Inside the left rubber track of a dredging robot, a beam holds two support rollers. This part is its top and outer side. Datum: x runs rearward, y is measured from the track's middle plane (outboard negative), z from the ground.

- Roller axles: M10 bolts along y at x -55 and 81, z 84. The rollers are 108 mm in diameter and 69.5 over their ends, and go in from below.
- An inner wall, 5 thick, stands at y 35 to 40 from x -125 to 150, with its top edge at z 169.
- A 20 mm nose plate lies inside from x -125; an end plate closes the rear at x 150.
- A tensioning fork slides outside, its faces at y ±40.5.
- The track's lugs pass at z 52 and z 204.
- One roller may carry 1,700 N, shared by both walls.
- Mud falls in and must get out.
- 60 a year.

The rollers need a stiff side and a roof over them, but an open bottom to go in by. One bend in 5 mm S235 gives both, and the blank is laser-cut with its holes.

The outer face lies at y -40, which leaves the fork 0.5 mm. The side runs from z 62 to 174: 10 mm over the lower lugs and 30 under the upper ones. The top ends at y 39, 1 mm short of the inner wall's face.

The two 11 mm holes take the roller bolts. Half of 1,700 N on 10 x 5 mm is 17 MPa, so 5 mm is ample.

Mud leaves through a window from x 38 to 119. It starts at z 140, just over the roller's top at 138, and runs up through the side and across the outer half of the top. The inner half stays whole along the full 275 mm.

CAD program (build123d, mm):

```python
"""Left beam. Top and outer wall, about the track's middle plane; the window lets the mud out."""

from math import acos, sin, tan
from build123d import *

SHEET, BEND_R = 5, 6  # the sheet's thickness, and the bend's inside radius
CLEAR = {3: 3.4, 4: 4.5, 5: 5.5, 6: 6.6, 8: 9, 10: 11, 12: 13.5, 16: 17}
WHEEL_Z = 128
TRACK_IN = 98
ROLLER_X, ROLLER_R = (-55, 81), 54
ROLLER_Z = WHEEL_Z - TRACK_IN + ROLLER_R
BEAM_X, BEAM_Z, BEAM_HALF = (-125, 150), (62, 174), 40
BEAM_WINDOW = (38, 119, 140)  # from x, to x, lower edge


def outline(points):
    """A face through corners (x, y) or (x, y, radius)."""
    edges, corners = [], []
    for before, here, after in zip([points[-1], *points], points, [*points[1:], points[0]]):
        p = Vector(*here[:2])
        a, b = ((Vector(*q[:2]) - p).normalized() for q in (before, after))
        r = here[2] if len(here) > 2 else 0
        half = acos(max(-1, min(1, a.dot(b)))) / 2
        corners.append((p + a * (r / tan(half)), p + (a + b).normalized() * (r / sin(half) - r), p + b * (r / tan(half))) if r else (p,))
    for this, following in zip(corners, [*corners[1:], corners[0]]):
        if len(this) == 3:
            edges.append(Edge.make_three_point_arc(*this))
        if (following[0] - this[-1]).length > 1e-6:
            edges.append(Edge.make_line(this[-1], following[0]))
    face = Face(Wire(edges))
    return face if face.normal_at().Z > 0 else -face


def folded(points, t, r):
    """The section of a bent sheet: one face runs through the points, and the metal lies to their left."""
    p = [Vector(*q) for q in points]
    left = [Vector(0, 0, 1).cross((b - a).normalized()) for a, b in zip(p, p[1:])]
    near, far = [points[0]], [tuple(p[0] + left[0] * t)[:2]]
    for q, m, n in zip(p[1:], left, left[1:]):
        inward = m.cross(n).Z > 0
        near.append((q.X, q.Y, r + t if inward else r))
        far.append((*tuple(q + (m + n) * (t / (1 + m.dot(n))))[:2], r if inward else r + t))
    return outline([*near, points[-1], tuple(p[-1] + left[-1] * t)[:2], *far[::-1]])


def at(origin, z=(0, 0, 1), x=None):
    """The place with this origin and these axes."""
    z = Vector(z).normalized()
    x = Vector(x if x is not None else (1, 0, 0) if abs(z.X) < 0.9 else (0, 1, 0))
    return Location(Plane(Vector(origin), x_dir=x - z * x.dot(z), z_dir=z))


def outward(xz, side, y, x=(1, 0, 0)):
    """A place on a cross axis, y out from the middle, with z pointing to that side."""
    return at((xz[0], side * y, xz[1]), (0, side, 0), x)


x0, x1, sill = BEAM_WINDOW
with BuildPart() as p:
    extrude(Plane.YZ.offset(BEAM_X[0]) * folded([(BEAM_HALF - 1, BEAM_Z[1]), (-BEAM_HALF, BEAM_Z[1]), (-BEAM_HALF, BEAM_Z[0])], SHEET, BEND_R), amount=BEAM_X[1] - BEAM_X[0])
    with BuildSketch(Plane.XZ):
        add(outline([(x0, sill, 8), (x1, sill, 8), (x1, BEAM_Z[1] + 1), (x0, BEAM_Z[1] + 1)]))
    extrude(amount=2 * BEAM_HALF, mode=Mode.SUBTRACT)
    with Locations(*[outward((x, ROLLER_Z), 1, 0) for x in ROLLER_X]):
        Hole(CLEAR[10] / 2)

result = p.part
```
